The showpiece of a turning toy petal: a red, frilled, pleated blade, seen from close by and from both sides. It sits on a white arm. Datum: the hub's centre, with z outward along the petal's axis, y to the flower's front and x to the arm's side; angles run from x toward y.

- Arm: a flat face at y = 5, which its draft of 0.6 degrees lets fall to 4.9 at the outer edge, with an oblong tongue, 5.05 × 1.85 mm and 2.9 long, pointing to +y. Over its crush ribs it is 2 mm thick. Centre x = 10.9, z = 55.5; it leans 19 degrees from z toward x.
- Everything at y < 5 belongs to the arm.
- A smaller blade fills the angles beyond 158 degrees, up to z = 60.
- Room: inside a cone of 18 degrees half angle from the datum, and within 105 mm of it. The next petals turn outside the cone.
- Load: its own weight, and 1.2 N at the edge when held.
- Weight counts, because the motor is tiny.
- 250,000 a year; a child pushes it on.

I bend the blade round a cone with its apex at z = 9, which leaves 2.8 mm to the boundary. Pleats that fan out from the same apex, one every 19 degrees, stand out by 2% of the radius or a little more, so over 2 mm remains. The far side curls inward.

The outline spans about 10 to 156 degrees, less than half a turn. So a plain two-part mould opening along y releases it, with a curved parting along the frilled edge and a polished cavity for gloss. The edges are drafted to suit. ABS gives the colour and some toughness.

A 2 mm rim frames a field thinned to 1.1 mm, for low weight. Both are measured toward the petal's axis; square to the surface, the field comes down to some 0.9 mm on the steep flanks of the pleats. Round the joint I leave the blade solid, so that the 3 mm slot stays covered, by 0.7 mm at its thinnest, and doesn't break through to the front. The outer edge reaches z = 88 mm at some 26 mm from the axis, 92 mm from the datum. The joint under a child's grip needs a test.

CAD program (build123d, mm):

```python
"""Large blade right."""

from functools import cache
from math import cos, pi, radians, sin, tan
from build123d import *

DRAFT = 1.0                 # degrees, on walls over 3 high
PETALS = 10
BEVEL_CONE = 180 / PETALS
CONE_APEX, SPREAD = 9, tan(radians(BEVEL_CONE))
RIM_T, WEB_T = 2, 1.1
SEAM_Y = 5
SEAM_BLOCK = [(7.3, 50.8), (15, 48.4), (19, 59.8), (10.2, 59.4)]
TAB_AT, TAB_LEAN, TAB_W, TAB_T, TAB_L = (10.9, 55.5), 19, 5, 1.8, 3
BLADE_EDGE = [[(10, 61.4), (17, 63.5), (23, 66.7), (31, 70), (41, 71.3), (50, 71.2), (58, 75.3), (64, 80), (72, 81.6), (80, 80.5), (88, 82.4),
               (94, 85.5), (100, 86.6), (107, 85.9), (112, 86.6), (116, 88.2)],
              [(118.2, 88.3), (127, 86), (140, 83.4), (151, 81.4), (156, 79.2), (151, 76.4), (139, 72.7), (125, 69.2), (105, 63.7), (87, 57.9),
               (70, 52.8), (52, 47.4), (34, 43), (15, 40.6)]]
BLADE_FIELD = [(56, 53.5), (47, 60), (47, 66.5), (60, 72), (72, 76.4), (88, 78.4), (102, 81.4), (118, 82.4), (134, 81.2), (142, 78.4), (132, 74.6),
               (113, 70.4), (94, 64.6), (74, 58)]
PLEAT_PITCH, PLEAT_DEPTH, PLEAT_SPAN = 19, 0.02, (38, 132)
CURL, CURL_FROM = 0.14, 90              # the curl starts at 90 degrees and would reach this share of the radius at 180
CUT, KEEP = Mode.SUBTRACT, Mode.INTERSECT
FRONT = Plane.XZ                                        # sketches in x and z, raised along -y


def polar(r, angle):
    return r * cos(radians(angle)), r * sin(radians(angle))


def shape(*runs, corner=0):
    """A face in XY: a list is a polyline, a tuple of three points an arc, a longer tuple a spline; lines close the gaps."""
    points, edges = [p for run in runs for p in run], []
    if sum(a[0] * b[1] - a[1] * b[0] for a, b in zip(points, points[1:] + points[:1])) < 0:
        runs = tuple(run[::-1] for run in runs[::-1])
    for run, following in zip(runs, runs[1:] + runs[:1]):
        if isinstance(run, list):
            edges += [Edge.make_line(a, b) for a, b in zip(run, run[1:])]
        else:
            edges.append(Edge.make_three_point_arc(*run) if len(run) == 3 else Edge.make_spline([Vector(p) for p in run]))
        if (Vector(run[-1]) - Vector(following[0])).length > 1e-6:
            edges.append(Edge.make_line(run[-1], following[0]))
    face = Face(Wire(edges))
    return face.fillet_2d(corner, face.vertices()) if corner else face


def oblong(x0, x1, y0, y1, corner=0):
    return shape([(x0, y0), (x1, y0), (x1, y1), (x0, y1)], corner=corner)


def stadium(length, width):
    a, r = (length - width) / 2, width / 2
    return shape(((a, -r), (a + r, 0), (a, r)), ((-a, r), (-a - r, 0), (-a, -r)))


def narrowed(face, height, taper):
    return Face(face.outer_wire().offset_2d(-abs(height) * tan(radians(taper)), Kind.INTERSECTION))


def lift(face, z0, z1, taper=0, on=Plane.XY, mode=Mode.ADD):
    """Extrudes a sketch from z0 to z1 above a plane; taper narrows it on the way."""
    if taper:
        loft([on.offset(z0) * face, on.offset(z1) * narrowed(face, z1 - z0, taper)], ruled=True, mode=mode)
    else:
        extrude(on.offset(z0) * face, z1 - z0, dir=on.z_dir, mode=mode)


def cone_r(z):
    return (z - CONE_APEX) * SPREAD


def curled(angle):
    return 1 - CURL * (max(angle - CURL_FROM, 0) / (180 - CURL_FROM)) ** 1.5


def pleated(wall=0):
    """The cone of the large blade, with pleats that fan out from its apex."""
    def ripple(a):
        fade = min(max(min(a - PLEAT_SPAN[0], PLEAT_SPAN[1] - a) / 14, 0), 1)
        turn = 2 * pi * a / PLEAT_PITCH
        return curled(a) + PLEAT_DEPTH * fade * (sin(turn) + 0.3 * sin(2 * turn))
    angles = range(0, 181, 3)
    wires = []
    for z in (25, 110):
        edge = Edge.make_spline([Vector(*polar(cone_r(z) * ripple(a) - wall, a), z) for a in angles], parameters=list(angles))
        wires.append(Wire([edge, Edge.make_line(edge @ 1, edge @ 0)]))
    return Solid.make_loft(wires, True)


def fan(runs, pull, eye, lean, behind):
    """Cuts an outline out of the cone along rays that close in behind it, which gives its edge draft.
    pull: the angle that the mould opens toward; eye, lean: the outline's middle line; behind: where the rays meet, across and along it."""
    def seen(a, z, height):
        depth, across = polar(cone_r(z) * curled(a), a - pull)
        p = Vector(across - eye[0], z - eye[1]).rotate(Axis.Z, lean)
        p = Vector(p.X * (height + behind[0]) / (depth + behind[0]), p.Y * (height + behind[1]) / (depth + behind[1])).rotate(Axis.Z, -lean)
        return Vector(height, p.X + eye[0], p.Y + eye[1]).rotate(Axis.Z, pull)
    wires = []
    for height in (-1, 30):
        edges = []
        for run, following in zip(runs, runs[1:] + runs[:1]):
            steps = [0]
            for a, b in zip(run, run[1:]):
                steps.append(steps[-1] + (seen(*a, 15) - seen(*b, 15)).length)
            edges.append(Edge.make_spline([seen(*p, height) for p in run], parameters=steps, periodic=False))
            if run[-1] != following[0]:
                edges.append(Edge.make_line(seen(*run[-1], height), seen(*following[0], height)))
        wires.append(Wire(edges))
    return Solid.make_loft(wires, True)


def field(points, pull, wall):
    """The sunk field inside a rim, as a prism along the pull."""
    flat = [Vector(0, polar(cone_r(z) * curled(a) - wall, a - pull)[1], z).rotate(Axis.Z, pull) for a, z in points]
    return Solid.extrude(Face(Wire([Edge.make_spline(flat, periodic=True)])), (*polar(30, pull), 0))


TAB = Pos(*TAB_AT) * Rot(0, 0, 90 - TAB_LEAN)


def tab(extra=0):
    return TAB * stadium(TAB_W + extra, TAB_T + extra)


@cache
def make_large_blade_right():
    with BuildPart() as room:
        add(pleated(WEB_T))
        add(field(BLADE_FIELD, 90, RIM_T), mode=KEEP)
        add(pleated(RIM_T))
        lift(shape(SEAM_BLOCK), 1 - SEAM_Y, -16, -DRAFT, FRONT, CUT)
    with BuildPart() as blade:
        add(pleated())
        add(fan(BLADE_EDGE, 90, (-3, 68), 0, (20, 20)), mode=KEEP)
        add(room.part, mode=CUT)
        lift(oblong(-30, 30, 20, 100), 5, -SEAM_Y, on=FRONT, mode=CUT)
        lift(tab(), -SEAM_Y, -SEAM_Y - TAB_L, on=FRONT, mode=CUT)
    return blade.part


result = make_large_blade_right()
```
